As a live plug leaves its bushing, the arc is drawn beside the probe's non-metallic tip, which has to help put it out. Design that tip: it starts at the end face of a 12.7 mm copper rod, keeps the same diameter so that it slides through the same contact, and is 50 mm long. A stiff insulating core, 6.35 mm across, stands 47 mm out of the copper on the centre line, with a 2.5 mm cross hole 40 mm out, and must hold the tip on. The tip also enters the bushing first when a worker pushes the plug on from the end of a long stick, seldom quite straight. One goes on each of 50,000 plugs a year.

The arc should meet a material that gives off cooling gas and doesn't char into a conducting track. Acetal does this, and I take a melamine-filled grade for more gas.

Injecting it straight over the core saves a joint. The plastic shrinks onto the core and runs through its cross hole, which locks the tip lengthwise. The wall round the core is 3.2 mm, thinning to about 1.8 mm in the nose, and the end cover is 3 mm, so no thick lump is left to sink.

The outside is 12.7 mm, flush with the copper, so no step catches in the contact. Over the last 7 mm it tapers toward 8 mm, with a 4 mm blend at the shoulder and a 1.5 mm radius at the end. This nose finds the bushing's opening when the stick is off line.

CAD program (OpenSCAD, mm):

```openscad
// Arc follower.

$fn = 96;

WALL = 3;
BLEND_R = 4;
EDGE_R = 1.5;
PROBE_R = 6.35;  // IEEE 386 half-inch probe
STEM_D = 6.35;
STEM_DEPTH = 20;
// stands 23 out of the plug's mouth and leads into the bushing
FOLLOWER_L = 50;
NOSE_L = 7;
NOSE_R = 4;
// clears, at its free size, the pin that holds the core in the copper rod,
// so that the core's glass fibres aren't wedged
STEM_HOLE_D = 2.5;
PIN_FROM_END = 7;
STEM_TOP = FOLLOWER_L - WALL;
STEM_HOLES = [PIN_FROM_END - STEM_DEPTH, STEM_TOP - PIN_FROM_END];

ARC_STEPS = 16;
eps = 0.01;

function heading(a, b) = atan2(b[1] - a[1], b[0] - a[0]);

// Points of an outer fillet at p, on a counterclockwise outline
function fillet_arc(p, r, h1, h2) =
    let (centre = [p[0], p[1]]
                  - r * tan((h2 - h1) / 2) * [cos(h1), sin(h1)]
                  + r * [-sin(h1), cos(h1)])
    [for (i = [0:ARC_STEPS])
        let (h = h1 + (h2 - h1) * i / ARC_STEPS)
        centre + r * [sin(h), -cos(h)]];

// A half section through corners [x, z] or [x, z, fillet]
module half_section(corners) {
    n = len(corners);
    polygon([for (i = [0:n - 1])
        let (c = corners[i],
             before = corners[(i + n - 1) % n],
             after = corners[(i + 1) % n])
        each len(c) == 3
            ? fillet_arc(c, c[2], heading(before, c), heading(c, after))
            : [c]]);
}

module turned(corners) {
    rotate_extrude() half_section(corners);
}

module follower_core() {
    difference() {
        translate([0, 0, -STEM_DEPTH])
            cylinder(d = STEM_D, h = STEM_DEPTH + STEM_TOP);
        for (z = STEM_HOLES)  // one takes the pin, one keys the follower
            translate([0, 0, z])
                rotate([0, 90, 0])
                    cylinder(d = STEM_HOLE_D, h = STEM_D + 2 * eps, center = true);
    }
}

module follower() {
    difference() {
        turned([[0, 0], [PROBE_R, 0], [PROBE_R, FOLLOWER_L - NOSE_L, BLEND_R],
                [NOSE_R, FOLLOWER_L, EDGE_R], [0, FOLLOWER_L]]);
        follower_core();
    }
}

follower();
```
